Background: the cover of a thin sheet-metal acid-vapour tank is pulled down by four hand screws. Each needs an anchor that also limits how far the cover squeezes its gasket. Take z = 0 at the underside of the closed cover, z up.

Requirements:
- Receive a 5/16-18 UNC screw that reaches z = -9.
- Stop the cover at z = 0; its screw hole is 9 mm.
- Pass through the tank's top sheet, z = -2.5 to -4.0, hole 16.3 mm, and locate against its underside.
- Join the floor sheet, z = -13.7 to -15.2, hole 17.3 mm.
- Stay clear of the furnace floor at z = -16.7.
- Take a screw pull of 3.4 kN; about 680 N of it passes into the sheets.
- Hold no standing acid or rinse water.
- 160 a year.

The screw's pull should not bend thin sheet, so the anchor ties both sheets together. It is turned from 316L bar, which welds to the tank.

The body is 17 mm in diameter and steps to 16 mm for the last 4 mm. The step bears on the underside of the top sheet and sets the stop height without a fixture. The 16 mm end face then meets the cover outside its 9 mm hole, on 137 mm², so 3.4 kN gives 25 MPa.

The thread runs right through the 15.7 mm length. A blind hole would trap acid; this one drains and can be rinsed. A 0.4 mm countersink leads the screw in.

The lower end stands 0.5 mm below the floor sheet, giving the weld from below some metal to melt, and still clears the furnace floor by 1 mm. At least 4 mm of wall separates the thread from either weld.

CAD program (CadQuery, mm):

```python
"""Boss. Ties top and floor together and stops the cover, at z = 0. It is tapped through, so the thread drains and can be rinsed."""

import cadquery as cq

TANK_H = 12.7
SHEET = 1.5
FOOT_H = 1.5
TOP_Z = FOOT_H + TANK_H
GASKET_T = 3
SQUEEZE = 0.5  # the bosses stop the cover at a sixth of the gasket, about 700 N a handle
COVER_Z = TOP_Z + GASKET_T - SQUEEZE
BOSS_D, SPIGOT_D, BOSS_PROUD = 17, 16, 0.5  # a slight shoulder sets its height; its plain end passes through the floor
SPIGOT_L, BOSS_L = COVER_Z - TOP_Z + SHEET, COVER_Z - FOOT_H + BOSS_PROUD
TIP_D = 7.94
EDGE = 0.4


def section(*points):
    """Half section of a round piece, from (diameter, z) corners."""
    return cq.Workplane("XZ").polyline([(d / 2, z) for d, z in points]).close()


boss = section((TIP_D, -BOSS_L), (BOSS_D, -BOSS_L), (BOSS_D, -SPIGOT_L), (SPIGOT_D, -SPIGOT_L), (SPIGOT_D, 0),
               (TIP_D + 2 * EDGE, 0), (TIP_D, -EDGE)).revolve(360, (0, 0, 0), (0, 1, 0))

result = boss
```
